A lifting cylinder stands on a 25 mm shelf that sticks out behind a cross tie at the foot of a stacker's mast. Two of these braces hold the shelf up, so 600 are needed a year. Take the tie's back face as y 0 and the shelf's underside as z 0. The tie reaches down to z -110, and the shelf back to y 91, 48 to each side of the cylinder's axis. That axis stands at y 53, where the cylinder pushes down with up to 39.6 kN. An M12 hexagon bolt enters the shelf from below on the same axis and must be reached with a socket. With the mast down, a cable reel stands from 48 to the right of the axis.

The pair resists 39.6 kN × 53 mm = 2.1 kN m, half of it in each brace. A plate of 12, standing 102 high against the tie, has a section modulus of 12 × 102² / 6 = 20,800 mm³. That gives about 50 MPa at the tie, before the shelf's own help is counted.

The piece is laser-cut from S355 plate and welded to tie and shelf. Along the shelf it runs 78, which is 25 past the cylinder's axis, so the load comes down within its length. Its two toes are cut square, 15 long, because a sharp point would burn away under the weld. The sloping edge between them leaves out metal that carries little. The flat shape keeps the space beside the bolt open for a socket.

The part in CadQuery (millimetres):

```python
"""Shelf gusset. Drawn at its place in the truck in y and z only: the tie's back face is at y = 112 and the shelf's underside at z = 195; x = 0 is the middle of the plate's thickness."""

import cadquery as cq

INNER_Y = 95
INNER_LOW = 85
FOOT_TIE_T = 25
FOOT_TIE_TOP = 195
LAP_T = 8  # the tie's front face stands so far before the mast's inner uprights
FOOT_TIE_Y = INNER_Y - LAP_T + FOOT_TIE_T  # its back
RAM_Y = 165

gusset = (
    cq.Workplane("YZ")
    .polyline([
        (FOOT_TIE_Y, FOOT_TIE_TOP),
        (FOOT_TIE_Y, INNER_LOW + 8),
        (FOOT_TIE_Y + 15, INNER_LOW + 8),
        (RAM_Y + 25, FOOT_TIE_TOP - 15),
        (RAM_Y + 25, FOOT_TIE_TOP),
    ])
    .close()
    .extrude(6, both=True)
)

result = gusset
```
